One end of a travelling bridge rests on this plate. Origin where bridge and runway centre lines cross; x along the runway toward the front, the side on which the bridge carries its mast; y toward midspan.

- Below: two rail blocks at x −65 and 162, y −30, 100 wide, M10 threads on 62 × 82. The front one carries 14 kN.
- Above: bridge foot, x ±190, y −110 to 130; M16 at x ±162, y −85, 10, 105; 12 mm dowels at x ±162, y 40.
- Gearbox at (290, 110): flange 170, pilot 90, M8 on 150. Its 29 mm pinion ends 64 below the flange; the rack lies 19 to 48 below the block tops.
- Bumper bar above: M16 at x 215, 290, 360, y −30.
- Buffer on the rear edge, y 20, M10 stud.
- Switches: M4 pairs, 26 apart, at (100, −96) along x and (370, −88) along y.

40 a year.

Both blocks sit under the bridge's foot, so the load passes almost straight down and a flat plate is enough. I use 20 mm S355, laser cut.

A seat milled 1.5 mm deep gives the blocks a flat face and a shoulder. The gearbox flange then stands 18.5 mm above the block tops. The pinion's end clears the rack's base by 2.5 mm, and 26.5 of its 29 mm are in mesh.

The outline runs from x −190 to 385. It widens from y 130 to 205 only at the gearbox, to carry the 170 flange. The block screws are counterbored, because the bridge's foot lies over them. M16, M8 and M4 holes are tapped in the plate, and the buffer's M10 in its edge. Three 6.6 mm holes hold it to the mill's table.

The part in build123d (millimetres):

```python
"""Right truck. x toward the mast side, y toward the bridge's middle."""

import math
from collections import namedtuple
from build123d import *

UP = (0, 0, 1)
EAST = (1, 0, 0)
WEST = (-1, 0, 0)
NORTH = (0, 1, 0)
SIDES = (-1, 1)


def grid(xs, ys, *z):
    return [(x, y, *z) for x in xs for y in ys]


def both(*values):
    return [s * v for v in values for s in SIDES]


def circle(radius, count, start=0):
    turns = [math.radians(start + 360 * k / count) for k in range(count)]
    return [(radius * math.cos(a), radius * math.sin(a)) for a in turns]


CLEAR = {4: 4.5, 5: 5.5, 6: 6.6, 8: 9, 10: 11, 12: 13.5, 16: 17.5, 20: 22}
SINK_D, SINK = 18, 10.5  # counterbore of an M10 cap screw
LEAD_IN = 0.5
PLATE = 20
BLOCK_W = 100
BLOCK_HOLES = grid(both(31), both(41))
SEAT = 1.5  # milled seat of the blocks, with their shoulder
Servo = namedtuple("Servo", "flange pilot circle screw shaft reach length plug")
TRAVEL_SERVO = Servo(130, 110, 145, 8, 22, 55, 215, 30)
Gearbox = namedtuple("Gearbox", "body pilot flange circle screw shaft spline end length servo")
End = namedtuple("End", "d length washer t recess")  # the bolt and ISO 7094 washer that draw a wheel against its shaft's shoulder
PINION_END = End(12, 25, 44, 4, 4.5)
TRAVEL_BOX = Gearbox(115, 90, 170, 150, 8, 32, None, PINION_END, 125, TRAVEL_SERVO)
X_RAIL_Y, X_PINION_Y, X_SWITCH_Y = -30, 110, -96
X_STOP_Y = 20
BUFFER_TAP = 15
TRUCK_NOSE, TRUCK_TAIL, TRUCK_OUT, TRUCK_IN, TRUCK_WIDE, GIRDER_BOLT_X = -190, 385, -110, 130, 205, 162
TRUCK_BLOCKS = (-65, GIRDER_BOLT_X)  # both under the girder's foot, the one on the mast's side under web and gussets
X_DRIVE, X_SWITCH_X, APPROACH = 290, 100, (370, -88)
BUMPER_SCREWS = grid((215, 290, 360), [X_RAIL_Y])
GIRDER_BOLTS, GIRDER_DOWELS = grid(both(GIRDER_BOLT_X), (-85, 10, 105)), grid(both(GIRDER_BOLT_X), [40])
SWITCH_SCREWS = grid(both(13), [0])
HOLD_DOWN = 6.6  # holes by which plates are screwed to the mill's table
TRUCK_HOLD = [(-110, 100), (130, 60), (365, 185)]


def at(origin, z=UP, x=None):
    return Plane(Vector(*origin), x_dir=x or (NORTH if abs(Vector(z).X) > 0.99 else EAST), z_dir=z).location


def lift(points, z):
    return [(x, y, z) for x, y in points]


def shift(points, dx, dy):
    return [(x + dx, y + dy) for x, y in points]


def swap(points):
    return [(y, x) for x, y in points]


def holes(d, points, way=UP, depth=None):
    with Locations(*[at(p, way) for p in points]):
        Hole(d / 2, depth)


def sunk_holes(points, d=CLEAR[10], head=SINK_D, sink=SINK):
    with Locations(*points):
        CounterBoreHole(d / 2, head / 2, sink)


def block(x0, x1, y0, y1, z0, z1, r=0, mode=Mode.ADD):
    """A rectangle, with round corners if r is given, extruded along z."""
    with BuildSketch(Plane.XY.offset(z0)) as outline:
        with Locations(((x0 + x1) / 2, (y0 + y1) / 2)):
            RectangleRounded(x1 - x0, y1 - y0, r) if r else Rectangle(x1 - x0, y1 - y0)
    extrude(outline.sketch, z1 - z0, mode=mode)


def prism(points, t, z=0, mode=Mode.ADD):
    with BuildSketch(Plane.XY.offset(z)) as outline:
        Polygon(*points, align=None)
    extrude(outline.sketch, t, dir=UP, mode=mode)


def seat_bore(d, point, t):
    """A pilot's bore through a plate, with a lead-in on top."""
    with Locations((*point, t)):
        CounterSinkHole(d / 2, d / 2 + LEAD_IN, counter_sink_angle=90)


TRUCK_BLOCK_HOLES = [p for x in TRUCK_BLOCKS for p in shift(BLOCK_HOLES, x, X_RAIL_Y)]
TRUCK_SEAT = (X_RAIL_Y - BLOCK_W / 2 - 2, X_RAIL_Y + BLOCK_W / 2)

flare = -TRUCK_NOSE + 10
with BuildPart() as piece:
    prism([(TRUCK_NOSE, TRUCK_OUT), (TRUCK_TAIL, TRUCK_OUT), (TRUCK_TAIL, TRUCK_WIDE), (flare + 20, TRUCK_WIDE), (flare - 10, TRUCK_IN), (TRUCK_NOSE, TRUCK_IN)], PLATE)
    block(TRUCK_NOSE, TRUCK_TAIL, *TRUCK_SEAT, 0, SEAT, mode=Mode.SUBTRACT)
    sunk_holes(lift(TRUCK_BLOCK_HOLES, PLATE))
    holes(16, GIRDER_BOLTS + BUMPER_SCREWS)
    holes(10, [(TRUCK_NOSE, X_STOP_Y, PLATE / 2)], WEST, BUFFER_TAP)
    holes(12, GIRDER_DOWELS)
    seat_bore(TRAVEL_BOX.pilot, (X_DRIVE, X_PINION_Y), PLATE)
    holes(TRAVEL_BOX.screw, shift(circle(TRAVEL_BOX.circle / 2, 4), X_DRIVE, X_PINION_Y))
    holes(4, shift(SWITCH_SCREWS, X_SWITCH_X, X_SWITCH_Y) + shift(swap(SWITCH_SCREWS), *APPROACH))
    holes(HOLD_DOWN, TRUCK_HOLD)

result = piece.part
```
